We need the fixed half of a quadcopter's folding arm joint. One part must serve all four corners, turned over on starboard: 600 a year.

Datum: centre of the joint face, x outward along the arm, y toward the hinge, z up.

- Decks above and below, 32 mm apart, each with M4 holes at x = -36 and -49, y = ±11.5.
- Hinge axis, vertical, at (0, 23). The arm's knuckle and its washers are 20 mm high. A 9 mm pin head turns in one ear and a 9 mm bush sits in the other.
- Catch pin, 4 mm, vertical, at (-6, -23), with 20.1 mm from under its head to its clip groove. The arm's hook, 8.8 mm thick, closes on it.
- O-ring, 26 × 1.5 mm, in the joint face round the arm's 26 mm opening.
- Leads come in from behind through a bush 13.9 mm outside and 34 mm long, and need room to bend before the joint.

The rotor lifts with 50 N, 332 mm out. Expect rain and grit.

At the middle of the deck screws the lift gives 50 × 0.3745 = 18.7 N·m. Over the 32 mm between the decks that is 585 N on each, or 146 N a screw. I mill the clevis from 7075-T6 in three set-ups and anodise it.

The body is a 32 mm square block, 54 mm long, with M4 threads 8 mm deep from both faces. The 14 mm cable bore runs between them and leaves 2.5 mm of metal on either side of each thread. It opens into a 26 mm mouth, 20 mm deep, where the leads can bend. Round that mouth, even a plain 32 mm ring would see only about 10 MPa.

The hinge ears are 5.95 mm thick with a 20.1 mm gap, and both are bored 9 mm, so either can take the pin's head. The catch lugs leave 9.2 mm for the hook. With the same features above and below, one part fits either way up. A recess 29 mm wide and 1.3 mm deep leaves the O-ring 0.2 mm proud. Behind the joint face, inside corners of the outline have 4.2 mm radii for a stout cutter.

The model, in CadQuery:

```python
"""Arm clevis."""

import cadquery as cq
import math

PITCH = {2.5: 0.45, 3: 0.5, 4: 0.7}
LEAD_IN = 0.4
SIDES = (1, -1)
CLEVIS, CLEVIS_L, CLEVIS_NECK = 32, 54, 22
CLEVIS_SCREWS = [(x, y) for x in (-36, -49) for y in (-11.5, 11.5)]
CABLE_BORE, MOUTH_D, MOUTH_L, CLEVIS_THREAD = 14, 26, 20, 8
HINGE_Y = 23
HINGE_R = 6.5
FORK_BORE = 9
FORK_GAP = 20.1
CATCH = (-6, -23)
SEAL_CORD, SEAL_DEPTH = 1.5, 1.3  # a soft O-ring in the joint face keeps rain out; it loads the hook with 11 N
LUG_R, LUG_H, LUG_GAP, LATCH_PIN = 4.5, 20, 9.2, 4
BLEND = 4.2  # inside corners of the milled fittings


def discs(centres, d, z, plane="XY"):
    """Extrudes circles from z[0] to z[1]: bosses, or holes."""
    return cq.Workplane(plane).workplane(offset=z[0]).pushPoints(centres).circle(d / 2).extrude(z[1] - z[0])


def disc(d, z, plane="XY"):
    return discs([(0, 0)], d, z, plane)


def block(x, y, z):
    size = [abs(b - a) for a, b in (x, y, z)]
    return cq.Workplane("XY").box(*size).translate((sum(x) / 2, sum(y) / 2, sum(z) / 2))


def corners(body, *places):
    """The body's edges whose centres are nearest to these places."""
    return body.newObject([body.edges(cq.selectors.NearestToPointSelector(p)).val() for p in places])


half = CLEVIS / 2
clevis = (
    cq.Workplane("XY")
    .polyline([
        (-CLEVIS_L, -half), (CATCH[0] - LUG_R, -half), (CATCH[0] - LUG_R, CATCH[1] - LUG_R), (0, CATCH[1] - LUG_R),
        (0, HINGE_Y - HINGE_R), (HINGE_R, HINGE_Y - HINGE_R), (HINGE_R, HINGE_Y + HINGE_R), (-3, HINGE_Y + HINGE_R),
        (-17, half), (-CLEVIS_L, half),
    ])
    .close()
    .extrude(half, both=True)
)
clevis = corners(
    clevis, (HINGE_R, HINGE_Y - HINGE_R, 0), (HINGE_R, HINGE_Y + HINGE_R, 0), (-3, HINGE_Y + HINGE_R, 0)
).fillet(HINGE_R - 1)
clevis = corners(
    clevis, (CATCH[0] - LUG_R, -half, 0), (CATCH[0] - LUG_R, CATCH[1] - LUG_R, 0), (0, CATCH[1] - LUG_R, 0), (-17, half, 0)
).fillet(BLEND)

# the neck is round on the latch's side
neck = disc(CLEVIS, (-CLEVIS_NECK, 0), "YZ").union(block((-CLEVIS_NECK, 0), (-30, 0), (-LUG_H / 2, LUG_H / 2)))
blend_y = -math.sqrt(half**2 - (LUG_H / 2) ** 2)
neck = corners(neck, *[(-CLEVIS_NECK / 2, blend_y, s * LUG_H / 2) for s in SIDES]).fillet(BLEND)
clevis = clevis.cut(block((-CLEVIS_NECK, 0), (-30, 0), (-half, half)).cut(neck))

clevis = (
    clevis
    .cut(block((-CLEVIS_NECK, 10), (half, 30), (-FORK_GAP / 2, FORK_GAP / 2)))
    .cut(block((-CLEVIS_NECK, 10), (-30, -half), (-LUG_GAP / 2, LUG_GAP / 2)))
    .cut(disc(MOUTH_D, (-MOUTH_L, 0), "YZ"))
    .cut(disc(MOUTH_D + 2 * SEAL_CORD, (-SEAL_DEPTH, 0), "YZ"))
    .cut(disc(CABLE_BORE, (-CLEVIS_L, 0), "YZ"))
    .cut(discs([(0, HINGE_Y)], FORK_BORE, (-half, half)))
    .cut(discs([CATCH], LATCH_PIN, (-half, half)))
    .cut(discs(CLEVIS_SCREWS, 4 - PITCH[4], (-half, half)))
)
for s in SIDES:
    clevis = clevis.cut(discs(CLEVIS_SCREWS, 4, (s * (half - CLEVIS_THREAD), s * half)))
clevis = corners(clevis, *[(0, HINGE_Y, s * half) for s in SIDES]).chamfer(LEAD_IN)

result = clevis
```
